A microplate dispenser needs a deck, 300 a year, that keeps watery spills, detergent and ethanol out of the mechanism under the cover it carries. From the middle of its rear top edge (y forward, z up), it lies at z −3 on chassis flanges with M3 nuts at x ±156, y 30 and 152, and at z −28 on the front wall at y 290; it must hide the chassis front, 328 × 67 mm, leave free the side vents below z −26, and be open within x ±151.5 back from y 167, where a plate carrier passes at z 4. The cover's 3 mm walls stand on the deck at z 0, their outsides at x ±165.5 and, in front, y 172. A priming vessel, 63.8 mm wide and 25 mm deep, slides in from the front, centred on x 13.5 from y 185, with 2 mm high lugs (y 266 to 298) 33.7 mm and side tongues (y 247) 33.2 mm from its centre line; its drain at y 336 must bear 5 N.

Spills, vessel and chassis front are all served by one shell, which I mould from PC-ABS V0 with 3 mm walls and 1.2° of draft outside.

A kerb 3 mm high edges the front of the opening and stops liquid there; the carrier passes 1 mm above it. On each side of the vessel a gutter, 8 mm wide and 2 mm deep, rings a pad. Shallow channels, 0.8 mm deep, let the gutters overflow into the vessel's seat.

The seat is 65 mm wide and 25 mm deep. Its 3 mm floor ends at z −28 and so rests on the chassis' front wall. The drain hangs beyond the deck's front edge, so a load there would tip the vessel; grooves 2.2 mm high hold its lugs down. They open forward, where a slide in the mould can form them. V-notches take the tongues with 0.1 mm of play.

The front skirt is 70 mm deep, but the side skirts only 21 mm, which leaves the vents free.

CAD program (CadQuery, mm):

```python
"""Deck."""

import math
import cadquery as cq

CLEAR = {2: 2.4, 3: 3.4, 4: 4.5, 5: 5.5}
DECK_SCREW_X, DECK_SCREW_Y = 156, (30, 152)
WALL = 3
DECK_HALF, DECK_D, DECK_BOW, DECK_H, DECK_SKIRT, DECK_DRAFT = 171.5, 302, 8, 70, 21, 1.2
DECK_OPEN_X, DECK_OPEN_Y, SKIRT_END = 151.5, 167, [(283, -DECK_SKIRT), (285, -80)]
KERB_T, KERB_H, KERB_RETURN = 1.5, 3, 8.5
MOATS, MOAT_Y = [(56, 154), (-154, -29)], (202, 291)
VESSEL_X = 13.5
VESSEL_Y = 185
VESSEL_HALF = 31.5
VESSEL_H = 25
LUG_X, LUG_Y, LUG_H = 33.7, (81, 113), 2  # the vessel's lugs run in grooves of its seat
CATCH_X = 33.2
CATCH_Y = 62
CATCH_ANGLE = 25


def block(x0, x1, y0, y1, z0, z1):
    return cq.Workplane("XY", origin=(x0, y0, z0)).box(x1 - x0, y1 - y0, z1 - z0, centered=False)


DECK_SCREWS = [(side * DECK_SCREW_X, y) for y in DECK_SCREW_Y for side in (-1, 1)]


def vessel_seat(inset):
    """The room of the vessel's seat, wider towards the top."""
    half, height = VESSEL_HALF + 1 + inset, VESSEL_H + inset + 1
    y0, y1, radius = VESSEL_Y - inset, 330, 5 + inset
    grow = height * math.tan(math.radians(1))
    floor = cq.Sketch().rect(2 * half, y1 - y0).vertices().fillet(radius)
    rim = cq.Sketch().rect(2 * (half + grow), y1 - y0 + 2 * grow).vertices().fillet(radius + grow)
    return (
        cq.Workplane("XY", origin=(VESSEL_X, (y0 + y1) / 2, -VESSEL_H - inset))
        .placeSketch(floor, rim.moved(cq.Location((0, 0, height))))
        .loft(ruled=True)
    )


def deck_body(inset, below=0):
    """The deck as a solid, inset from its outside."""
    spread = below * math.tan(math.radians(DECK_DRAFT))
    half, front = DECK_HALF - inset + spread, DECK_D - inset + spread
    plan = (
        cq.Sketch()
        .segment((-half, front), (-half, -10))
        .segment((half, -10))
        .segment((half, front))
        .arc((half, front), (0, front + DECK_BOW), (-half, front))
        .assemble()
        .vertices(">Y")
        .fillet(11 - inset)
    )
    body = (
        cq.Workplane("XY", origin=(0, 0, -DECK_H - below))
        .placeSketch(plan)
        .extrude(DECK_H + below - inset, taper=DECK_DRAFT)
        .faces(">Z")
        .edges("not <Y")
        .fillet(4.5 - inset)
        .cut(vessel_seat(inset))
    )
    if not inset:
        body = body.edges(cq.selectors.NearestToPointSelector((VESSEL_X, VESSEL_Y, 0))).fillet(1.5)
    return body


def moat(x0, x1, radius):
    """A round gutter about a pad of the deck."""
    y0, y1 = MOAT_Y
    path = (
        cq.Workplane("XY", origin=(0, 0, 3))
        .moveTo(x0 + 12, y0)
        .lineTo(x1 - 12, y0)
        .tangentArcPoint((12, 12))
        .lineTo(x1, y1 - 12)
        .tangentArcPoint((-12, 12))
        .lineTo(x0 + 12, y1)
        .tangentArcPoint((-12, -12))
        .lineTo(x0, y0 + 12)
        .tangentArcPoint((12, -12))
        .close()
    )
    return cq.Workplane("YZ", origin=(x0 + 12, y0, 3)).circle(radius).sweep(path)


def lug_groove(side):
    y0, y1 = VESSEL_Y + LUG_Y[0] - 2, 330
    w, h = 6, LUG_H + 0.2
    grow = (y1 - y0) * math.tan(math.radians(0.6))
    return (
        cq.Workplane("XZ", origin=(VESSEL_X + side * (LUG_X - 2.7), y0, LUG_H / 2 + 0.1 - VESSEL_H))
        .rect(w, h)
        .workplane(offset=y0 - y1)
        .rect(w + 2 * grow, h + 2 * grow)
        .loft(ruled=True)
    )


def catch(side, play=0, grow=0):
    """The outline of the vessel's catch, and with play that of its notch, grown on all sides."""
    angle = math.radians(CATCH_ANGLE)
    tip, base = CATCH_X + play + grow / math.cos(angle), CATCH_X + play - 1.7 - grow
    flank = (tip - base) / math.tan(angle)
    return [(side * tip, CATCH_Y), (side * base, CATCH_Y + side * flank), (side * base, CATCH_Y - side * flank)]


def catch_notch(side):
    return (
        cq.Workplane("XY", origin=(VESSEL_X, VESSEL_Y, -VESSEL_H))
        .polyline(catch(side, 0.1))
        .close()
        .workplane(offset=VESSEL_H)
        .polyline(catch(side, 0.1, VESSEL_H * math.tan(math.radians(0.6))))
        .close()
        .loft(ruled=True)
    )


part = deck_body(0).cut(deck_body(WALL, 1))

for ends in MOATS:
    trough = moat(*ends, 5 + WALL).intersect(block(-200, 200, 150, 350, -20, -1))
    part = part.union(trough).cut(moat(*ends, 5))

skirt = (
    cq.Sketch()
    .polygon([(-20, 5), (0.5, 5), (0, -DECK_SKIRT), *SKIRT_END, (-20, -80), (-20, 5)])
    .vertices(cq.selectors.NearestToPointSelector((*SKIRT_END[0], 0)))
    .fillet(8)
)
for side in (-1, 1):
    part = part.cut(cq.Workplane("YZ", origin=(side * 150, 0, 0)).placeSketch(skirt).extrude(side * 50))

# keeps spills out
kerb = (
    block(-DECK_OPEN_X - KERB_T, DECK_OPEN_X + KERB_T, DECK_OPEN_Y - KERB_RETURN, DECK_OPEN_Y + KERB_T, 0, KERB_H)
    .edges("|Z and >Y")
    .fillet(3 + KERB_T)
)
opening = block(-DECK_OPEN_X, DECK_OPEN_X, -20, DECK_OPEN_Y, -DECK_H, KERB_H).edges("|Z").fillet(3)
part = part.union(kerb).cut(opening)

for side in (-1, 1):
    part = part.cut(lug_groove(side)).cut(catch_notch(side))

part = part.cut(cq.Workplane("XY").pushPoints(DECK_SCREWS).circle(CLEAR[4] / 2).extrude(-WALL))

# the gutters spill into the vessel's seat
spill = (
    cq.Workplane("YZ", origin=(MOATS[1][1], MOAT_Y[0] + 16, 0.7))
    .circle(3 / 2)
    .extrude(MOATS[0][0] - MOATS[1][1])
)
part = part.cut(spill)

result = part
```
